This is the frame and cylinder of a pneumatic gripper with two swinging jaws; 300 a year. Heights are from the base, x and y from the centre.

- Jaws 18.94 wide turn on 5 x 36 mm dowels, held fast at x ±22, height 61.7. Link pins, 4 mm, enter from the back at x ±24.5, height 51.2.
- Piston 28.5 mm, base travelling from 7.8 to 27.2; 10.2 tall.
- Cap 29.22 mm on a 30 mm bore circlip; rod bush 16.05 mm, flange 19 x 1.
- Guide shoes 8.35 wide at x 13 (back) and -13 (front), reaching y ±17.2, heights 47.5 to 75.9.
- Bridge 12.6 wide, seated at 79.9, M5 screws at y ±15.5.
- Mounting: M5 at 42 x 18 (base) and 42 x 12.7 (back), M4 from the front, 4 mm dowels 42 apart.
- M5 air fittings; 4 mm round switches reading a piston magnet.
- 8 bar; 4.6 kN per pivot; -28 to 80 °C.
- Within 65 x 50 mm, at most 400 g.

The mass limit and the magnetic switches both point to aluminium. I use 7075-T6, milled from bar and hard anodised, since jaws, shoes and piston slide on it.

The block is 55.9 x 43.2 x 82.4 mm. A 19 mm slot through both narrow sides leaves two cheeks. Each holds 8.5 mm of pivot dowel, so 4.6 kN gives 2,300 / (8.5 x 5) = 54 MPa of bearing pressure. The pivot holes are 4.99 mm and run in line through both cheeks. The round-ended guideways are open at the top, so the shoes drop in from above.

The cylinder steps down from 30 to 29.3 to 28.6 mm with 30° lead-ins, which lets the seals pass the circlip groove and the lower air drilling unsqueezed. That drilling sits 0.9 mm above its port's centre to clear the cap's seal.

The switch groove is a 4.5 mm deep dovetail with a plain upper end, where a switch can be dropped in while the base is covered. Where there is pressure, at least 2.7 mm of wall remains between groove and cylinder.

The part in FreeCAD (millimetres):

```python
"""Body."""

import math
import FreeCAD as App
import Part
from FreeCAD import Vector

EDGE, FINE_EDGE = 0.3, 0.15  # broken edges and hole mouths
DRILL_POINT = 118
TAP_DRILL = {3: 2.5, 4: 3.3, 5: 4.2}
TAP_ROOM = 1.5  # drilled depth under a thread
LEAD_ANGLE = 30  # lead-ins that a seal or a press fit passes
PIN_PRESS = -0.01
BODY_W, BODY_D, BODY_H = 55.9, 43.2, 82.4
BODY_R = 1
SLOT_W, SLOT_FLOOR = 19, 43.3
PIVOT_X, PIVOT_Z, PIVOT_D = 22, 61.7, 5
PIVOT_PRESS_D = PIVOT_D + PIN_PRESS
ACCESS_D = 4.2  # the jaws' link pins are pressed in through the back cheek
GUIDE_X, GUIDE_Y, GUIDE_W = 13, 13.2, 8.4  # a round-ended guideway for each guide shoe
GUIDE_FLOOR = 47
RECESS_W, RECESS_DEPTH = 12.7, 2.5  # seat of the bridge
GROOVE_X, GROOVE_W, GROOVE_DEPTH = 6, 6, 4.5
GROOVE_ANGLE, DOVETAIL_END, GROOVE_END = 82, 43, 66.3
MOUNT_X, MOUNT_ROWS, MOUNT_THREAD = 21, (14.3, 27), 5
COUNTERBORE_D = 8.2
COUNTERBORE_DEPTH, BACK_THREAD_DEPTH = 10, 10
BASE_HOLE_Y, BASE_THREAD_DEPTH = 9, 7.5
DOWEL_D, DOWEL_DEPTH, BACK_DOWEL_Z = 4, 5, 35
PORT_X, PORT_ROWS, PORT_THREAD = -11.5, (7, 35), 5
PORT_THREAD_DEPTH = 6
PASSAGE_D, PASSAGE_DEPTH, PASSAGE_RISE = 2, 15.5, (0.9, 0)  # the lower drilling passes over the cap's seal
MOUTH_D, MOUTH_DEPTH = 30, 3.9  # holds the circlip
SEAT_D, SEAT_DEPTH = 29.3, 9.3  # the cap seals here, and the lower drilling ends here
BORE_D, BORE_ROOF = 28.6, 37.6  # honed to Ra 0.4; the roof is 0.2 above the piston at the top of its travel
CLIP_GROOVE_D, CLIP_GROOVE_W, CLIP_Z = 31.4, 1.3, 2.1  # for a DIN 472 circlip 30 x 1.2
BUSH_SEAT_D = 16
FLANGE_T = 1
FLANGE_SEAT_D = 19.4
TAIL_PIN = (2.5, -10.5)
BRIDGE_Z = BODY_H - RECESS_DEPTH
BRIDGE_SCREW, BRIDGE_SCREW_Y = 5, 15.5
BRIDGE_THREAD_DEPTH = 10.5
SIDES = (1, -1)
MOUNT_HOLES = [(side * MOUNT_X, z) for side in SIDES for z in MOUNT_ROWS]
BASE_HOLES = [(side * MOUNT_X, end * BASE_HOLE_Y) for side in SIDES for end in SIDES]


def tan(degrees):
    return math.tan(math.radians(degrees))


def tail_pin(angle):
    """x and z of the right jaw's link pin when the jaw is open by that angle."""
    pin = App.Rotation(Vector(0, 1, 0), angle).multVec(Vector(TAIL_PIN[0], 0, TAIL_PIN[1]))
    return PIVOT_X + pin.x, PIVOT_Z + pin.z


def lead(d0, d1):
    """Length of the lead-in between two diameters."""
    return abs(d1 - d0) / 2 / tan(LEAD_ANGLE)


TAIL_X, TAIL_Z = tail_pin(0)


def turned(profile):
    """A solid turned about the z axis from (radius, z) points."""
    points = [Vector(r, 0, z) for r, z in profile]
    face = Part.Face(Part.makePolygon(points + points[:1]))
    return face.revolve(Vector(0, 0, 0), Vector(0, 0, 1), 360)


def hole(*steps, mouth=EDGE, point=False):
    """What a hole takes away, down from z = 0: steps (diameter, depth), a chamfered mouth, and the drill's point."""
    profile, top = [(0, 0), (steps[0][0] / 2 + mouth, 0)], mouth
    for d, depth in steps:
        profile += [(d / 2, -top), (d / 2, -depth)]
        top = depth
    profile.append((0, -top - point * steps[-1][0] / 2 / tan(DRILL_POINT / 2)))
    return turned(dict.fromkeys(profile))


def tapped(d, depth, point=True):
    """A blind tapped hole with its tap drill."""
    return hole((d, depth), (TAP_DRILL[d], depth + TAP_ROOM), point=point)


def slot(spacing, width, height):
    """A round-ended bar along y, centred on the z axis and standing on z = 0."""
    r, y = width / 2, spacing / 2
    outline = [
        Part.LineSegment(Vector(r, -y, 0), Vector(r, y, 0)),
        Part.Arc(Vector(r, y, 0), Vector(0, y + r, 0), Vector(-r, y, 0)),
        Part.LineSegment(Vector(-r, y, 0), Vector(-r, -y, 0)),
        Part.Arc(Vector(-r, -y, 0), Vector(0, -y - r, 0), Vector(r, -y, 0)),
    ]
    return Part.Face(Part.Wire([c.toShape() for c in outline])).extrude(Vector(0, 0, height))


def front(x, z):
    return App.Placement(Vector(x, -BODY_D / 2, z), App.Rotation(Vector(1, 0, 0), 90))


def back(x, z):
    return App.Placement(Vector(x, BODY_D / 2, z), App.Rotation(Vector(1, 0, 0), -90))


def base(x, y):
    return App.Placement(Vector(x, y, 0), App.Rotation(Vector(1, 0, 0), 180))


def placed(tool, places):
    """Copies of a tool, one at each placement."""
    return [tool.transformed(place.toMatrix()) for place in places]


body = Part.makeBox(BODY_W, BODY_D, BODY_H, Vector(-BODY_W / 2, -BODY_D / 2, 0))
body = body.makeFillet(BODY_R, [e for e in body.Edges if abs(e.CenterOfMass.z - BODY_H / 2) < 0.01])

# Jaw slot, with a guideway in each cheek
body = body.cut(Part.makeBox(BODY_W, SLOT_W, BODY_H - SLOT_FLOOR, Vector(-BODY_W / 2, -SLOT_W / 2, SLOT_FLOOR)))
guide = slot(GUIDE_Y, GUIDE_W, BODY_H - GUIDE_FLOOR)
for side in SIDES:
    body = body.cut(guide.translated(Vector(side * GUIDE_X, side * GUIDE_Y / 2, GUIDE_FLOOR)))
body = body.removeSplitter()
body = body.makeChamfer(EDGE, [
    e for e in body.Edges
    if abs(e.CenterOfMass.z) < 0.01 or abs(e.CenterOfMass.z - BODY_H) < 0.01])

# Seat of the bridge
body = body.cut(Part.makeBox(RECESS_W, BODY_D, RECESS_DEPTH, Vector(-RECESS_W / 2, -BODY_D / 2, BRIDGE_Z)))
screw_hole = tapped(BRIDGE_SCREW, BRIDGE_THREAD_DEPTH)
body = body.cut([screw_hole.translated(Vector(0, side * BRIDGE_SCREW_Y, BRIDGE_Z)) for side in SIDES])

# Cylinder: mouth with circlip groove, cap seat, bore, and seat of the rod bush
body = body.cut(turned([
    (0, 0), (MOUTH_D / 2 + EDGE, 0), (MOUTH_D / 2, EDGE), (MOUTH_D / 2, MOUTH_DEPTH),
    (SEAT_D / 2, MOUTH_DEPTH + lead(MOUTH_D, SEAT_D)), (SEAT_D / 2, SEAT_DEPTH),
    (BORE_D / 2, SEAT_DEPTH + lead(SEAT_D, BORE_D)), (BORE_D / 2, BORE_ROOF),
    (FLANGE_SEAT_D / 2, BORE_ROOF), (FLANGE_SEAT_D / 2, BORE_ROOF + FLANGE_T),
    (BUSH_SEAT_D / 2 + EDGE, BORE_ROOF + FLANGE_T), (BUSH_SEAT_D / 2, BORE_ROOF + FLANGE_T + EDGE),
    (BUSH_SEAT_D / 2, SLOT_FLOOR), (0, SLOT_FLOOR)]))
body = body.cut(Part.makeCylinder(CLIP_GROOVE_D / 2, CLIP_GROOVE_W, Vector(0, 0, CLIP_Z)))

# Pivot holes, in line through both cheeks
for face, mouth in ((front, FINE_EDGE), (back, EDGE)):
    pivot_hole = hole((PIVOT_PRESS_D, BODY_D / 2), mouth=mouth)
    body = body.cut(placed(pivot_hole, [face(side * PIVOT_X, PIVOT_Z) for side in SIDES]))

# Ways in for the jaws' link pins
access = hole((ACCESS_D, BODY_D / 2), mouth=FINE_EDGE)
body = body.cut(placed(access, [back(side * TAIL_X, TAIL_Z) for side in SIDES]))

# Air ports and their drillings
port = hole((PORT_THREAD, PORT_THREAD_DEPTH), (TAP_DRILL[PORT_THREAD], PORT_THREAD_DEPTH + TAP_ROOM), mouth=FINE_EDGE)
passage = hole((PASSAGE_D, PASSAGE_DEPTH), mouth=0, point=True)
for z, rise in zip(PORT_ROWS, PASSAGE_RISE):
    body = body.cut(placed(port, [front(PORT_X, z)]))
    body = body.cut(placed(passage, [front(PORT_X, z + rise)]))

# Mounting holes and dowel holes
counterbored = hole((COUNTERBORE_D, COUNTERBORE_DEPTH), (TAP_DRILL[MOUNT_THREAD], BODY_D), mouth=0)
body = body.cut(placed(counterbored, [front(x, z) for x, z in MOUNT_HOLES]))
back_thread = hole((MOUNT_THREAD, BACK_THREAD_DEPTH))
body = body.cut(placed(back_thread, [back(x, z) for x, z in MOUNT_HOLES]))
base_thread = tapped(MOUNT_THREAD, BASE_THREAD_DEPTH)
body = body.cut(placed(base_thread, [base(x, y) for x, y in BASE_HOLES]))
dowel_hole = hole((DOWEL_D, DOWEL_DEPTH), (DOWEL_D - 0.2, DOWEL_DEPTH + 1), point=True)
body = body.cut(placed(
    dowel_hole,
    [back(side * MOUNT_X, BACK_DOWEL_Z) for side in SIDES] + [base(side * MOUNT_X, 0) for side in SIDES]))

# Switch groove: a dovetail from the base, and a plain way in above it
groove_floor = GROOVE_DEPTH - BODY_D / 2
neck = GROOVE_W / 2 - GROOVE_DEPTH / tan(GROOVE_ANGLE)
dovetail = Part.Face(Part.makePolygon([
    Vector(GROOVE_X - neck, -BODY_D / 2, 0),
    Vector(GROOVE_X + neck, -BODY_D / 2, 0),
    Vector(GROOVE_X + GROOVE_W / 2, groove_floor, 0),
    Vector(GROOVE_X - GROOVE_W / 2, groove_floor, 0),
    Vector(GROOVE_X - neck, -BODY_D / 2, 0)]))
body = body.cut(dovetail.extrude(Vector(0, 0, DOVETAIL_END + GROOVE_W / 2)))
way_in = slot(GROOVE_END - DOVETAIL_END - GROOVE_W, GROOVE_W, GROOVE_DEPTH)
body = body.cut(placed(way_in, [App.Placement(
    Vector(GROOVE_X, groove_floor, (DOVETAIL_END + GROOVE_END) / 2),
    App.Rotation(Vector(1, 0, 0), 90))]))

result = body.removeSplitter()
Part.show(result)
```
